- Holds one corner of a 400 W servo motor on a gear case, where an overhanging casting keeps a screwdriver off the motor's own corner screw.
- Datum: motor axis, and the case face on which the motor's flange sits.
- The corner hole is for an M5 screw, at (24.7, 24.7), through a 7 mm flange. This screw can be driven on the bench, before the motor goes in.
- The case has an M4 thread at (12, 37.5), beside the motor and open from above.
- Room: a pocket in the case, 13 wide and 31 long, round both points. Its floor is 5 below the case face, and the motor's flange covers one end.
- Load: the pinion's tooth force lifts the corner with about 70 N.
- Dry, closed room; some grease.
- 800 a year, in two places on each robot.

The strap moves the fixing point from the hidden corner to one that a driver reaches. It is screwed to the motor first, drops into the pocket with it, and is then held by the M4 screw. The hole for that screw allows only 0.25 mm, or 0.8° of turn, so the M5 screw is tightened on a setting plate, bored for the motor's pilot, with a pocket 6 mm deep for each strap and a 4.4 mm pin in the strap's other hole.

A flat piece with round ends does this, so it is laser-cut from 6 mm S235, ground to 4.9 to 4.95 mm, tapped and zinc plated. The thickness just fails to fill the pocket, so the strap's top lies against the motor's flange while the flange sits on the case face. A strap of 5 mm leaves nothing for the plate's tolerance: hot-rolled 5 mm plate can be 0.2 mm thicker, and the strap then holds the flange off the case and tilts the motor and its pinion by about 0.2°. At 4.9 to 4.95 mm, the M4 screw bends the strap down the last 0.1 mm at most, which may leave a slight set, and presses the corner onto the case. It is 12 wide and 30 long, which leaves 0.5 mm all round.

One end has an M5 thread through the full thickness, and the other, 18 mm away, a 4.5 mm clearance hole. The weakest section is at that hole: 70 N × 18 mm on (12 − 4.5) × 4.9² / 6 = 30 mm³ gives 42 MPa, far below the steel's yield. Steel also gives the short M5 thread a better hold than aluminium would.

CAD program (build123d, mm):

```python
"""Motor strap. The origin is the middle of the M5 hole, on the underside, which faces the pocket's floor; x runs to the M4 screw's hole, and z up to the motor's flange."""

import math
from dataclasses import dataclass, replace
from build123d import *

PITCH = {3: 0.5, 4: 0.7, 5: 0.8, 6: 1, 8: 1.25, 10: 1.5}
CLEARANCE = {3: 3.4, 4: 4.5, 5: 5.5, 6: 6.6, 8: 9, 10: 12}
COUNTERBORE = {3: 6.5, 4: 8, 5: 10, 10: 22}
STRAP_W, STRAP_T, STRAP_REACH = 12, 4.9, 18  # ground to 4.9 to 4.95 thick before plating, for a pocket 5 deep
CUT = Mode.SUBTRACT
WAYS = {"+X": (1, 0, 0), "-X": (-1, 0, 0), "+Y": (0, 1, 0), "-Y": (0, -1, 0), "+Z": (0, 0, 1), "-Z": (0, 0, -1)}


def on(way, x=0, y=0, z=0):
    """A work plane through a point, looking along an axis."""
    return Plane((x, y, z), x_dir=(0, 1, 0) if way[1] == "X" else (1, 0, 0), z_dir=WAYS[way])


def polar(r, angle, x=0, y=0):
    return x + r * math.cos(math.radians(angle)), y + r * math.sin(math.radians(angle))


def circle_of(d, count, start=0):
    return tuple(polar(d / 2, start + 360 * k / count) for k in range(count))


def shape(points):
    """A face inside points (x, y), or (x, y, radius) where the corner is round."""
    with BuildSketch() as sketch:
        with BuildLine():
            Polyline(*(p[:2] for p in points), close=True)
        make_face()
        for x, y, radius in (p for p in points if len(p) == 3):
            fillet(sketch.vertices().sort_by_distance((x, y, 0))[0], radius)
    return sketch.face()


def discs(d, points=((0, 0),)):
    with BuildSketch() as sketch:
        with Locations(*points):
            Circle(d / 2)
    return sketch.sketch


def slots(length, width, points=((0, 0),), rotation=0):
    with BuildSketch() as sketch:
        with Locations(*points):
            SlotOverall(length, width, rotation)
    return sketch.sketch


def turn(profile, at=Plane.XY, mode=Mode.ADD):
    """Revolves a profile of (radius, height) about a work plane's normal."""
    with BuildSketch(Plane(at.origin, at.x_dir, -at.y_dir)) as sketch:
        add(shape(profile) if isinstance(profile, (list, tuple)) else profile)
    revolve(sketch.sketch, Axis(at.origin, at.z_dir), mode=mode)


@dataclass(frozen=True)
class Holes:
    """Holes into a face; kind: drill, tap, ream or spot-face. above: metal that stands over the face; sink: a counterbore through it."""
    name: str
    face: Plane
    points: tuple
    d: float
    depth: float
    kind: str = "drill"
    through: bool = True
    above: float = 0
    sink: float = 0
    fine: float = 0

    @property
    def pitch(self):
        return self.fine or PITCH[self.d]

    @property
    def drill(self):
        return round(self.d - 0.2, 1) if self.kind == "ream" else round(self.d - self.pitch if self.kind == "tap" else self.d, 2)

    @property
    def drill_depth(self):
        return self.depth + (0.15 if self.through else 2.5 * self.pitch if self.kind == "tap" else 1 * (self.kind == "ream"))

    def room(self):
        top, r, core, deep = self.above + 0.01, self.d / 2, self.drill / 2, -self.drill_depth
        mouth = [(self.sink / 2, top), (self.sink / 2, 0), (r, 0)] if self.sink else [(r, top)]
        step = [(r, -self.depth), (core, -self.depth)] if core < r else []
        end = [(r, deep), (0, deep)] if self.through or self.kind == "spot-face" else [*step, (core, deep), (0, deep - core * math.tan(math.radians(20)))]
        with BuildPart() as hole:
            turn([(0, top), *mouth, *end])
        return [self.face * Pos(*p) * hole.solid() for p in self.points]

    def threads(self):
        return [dict(thread(self.d, self.face.from_local_coords(p), self.face.from_local_coords((*p, -self.depth)), self.pitch)) for p in self.points]


@dataclass(frozen=True)
class Screws:
    """A screwed joint: the heads bear on the face, and the thread begins one grip under it."""
    standard: str
    d: int
    length: int
    face: Plane
    points: tuple
    grip: float

    @property
    def bought(self):
        return f"{self.standard} M{self.d}x{self.length}"

    def clear(self, face=None, above=0, depth=None):
        return Holes(f"for M{self.d} screws", face or self.face, self.points, CLEARANCE[self.d], depth or self.grip, above=above, sink=COUNTERBORE[self.d] if above else 0)

    def tapped(self, face=None, through=0):
        depth = through or round(self.length - self.grip + 2 * PITCH[self.d], 1)
        return Holes(f"for M{self.d} screws", face or self.face.offset(-self.grip), self.points, self.d, depth, "tap", bool(through))


def thread(d, start, end, pitch=None, male=False):
    return {"male": male, "d": d, "pitch": pitch or PITCH[d], "from": list(start), "to": list(end)}


def machine(features):
    add([room for feature in features for room in feature.room()], mode=CUT)


CAP = "ISO4762"
CENTRE = ((0, 0),)


@dataclass(frozen=True)
class Frame:
    """A servo motor's flange and shaft, and the timing belt that goes with it."""
    side: float
    corner_d: float
    flange_t: float
    pilot: float
    circle: float
    screw: int
    shaft: float
    collar_z: float
    key: float
    key_proud: float
    end_screw: int
    hub: float  # length of a pulley on the shaft
    cap_t: float
    cap_boss: float
    pitch: float
    belt_w: float
    belt_t: float
    groove_r: float
    groove_depth: float
    tooth_r: float
    rim_t: float

    @property
    def keyway(self):
        """From the axis to the floor of a hub's keyway."""
        return self.shaft / 2 + self.key_proud + 0.2

    @property
    def belt_z(self):
        """From the motor's flange to the middle of the belt."""
        return self.collar_z + (self.hub + self.rim_t) / 2

    def tip_r(self, teeth):
        """Outside radius of an HTD pulley."""
        return round(teeth * self.pitch / 2 / math.pi - {3: 0.38, 5: 0.57}[self.pitch], 2)


FRAME_60 = Frame(side=60, corner_d=79, flange_t=7, pilot=50, circle=70, screw=5, shaft=14, collar_z=13, key=5, key_proud=2, end_screw=5,
                 hub=12, cap_t=2, cap_boss=2, pitch=5, belt_w=9, belt_t=1.7, groove_r=1.6, groove_depth=2.2, tooth_r=0.5, rim_t=1.5)
FRAME_60_WIDE = replace(FRAME_60, collar_z=8.5, hub=18, belt_w=15)
FRAME_40 = Frame(side=40, corner_d=53, flange_t=4, pilot=30, circle=46, screw=4, shaft=8, collar_z=7.5, key=2, key_proud=0.8, end_screw=3,
                 hub=8, cap_t=1, cap_boss=1.5, pitch=3, belt_w=6, belt_t=1.2, groove_r=0.9, groove_depth=1.3, tooth_r=0.3, rim_t=0.8)
MOTOR_PLATE_T = {FRAME_60: 5, FRAME_60_WIDE: 5, FRAME_40: 4}
MOTOR_SCREWS = {f: Screws(CAP, f.screw, f.flange_t + t, on("-Z", z=-f.flange_t), circle_of(f.circle, 4, 45), f.flange_t) for f, t in MOTOR_PLATE_T.items()}
CORNER_SCREWS = replace(MOTOR_SCREWS[FRAME_60], points=MOTOR_SCREWS[FRAME_60].points[::3])
STRAP_SCREW = Screws(CAP, 4, 12, on("+Z", z=STRAP_T), ((STRAP_REACH, 0),), STRAP_T)
STRAP_CUTS = (replace(CORNER_SCREWS, points=CENTRE).tapped(STRAP_SCREW.face, STRAP_T),)

with BuildPart() as strap:
    with BuildSketch():
        add(slots(STRAP_REACH + STRAP_W, STRAP_W, [(STRAP_REACH / 2, 0)]))
        add(discs(CLEARANCE[STRAP_SCREW.d], STRAP_SCREW.points), mode=CUT)
    extrude(amount=STRAP_T)
    machine(STRAP_CUTS)

result = strap.part
```
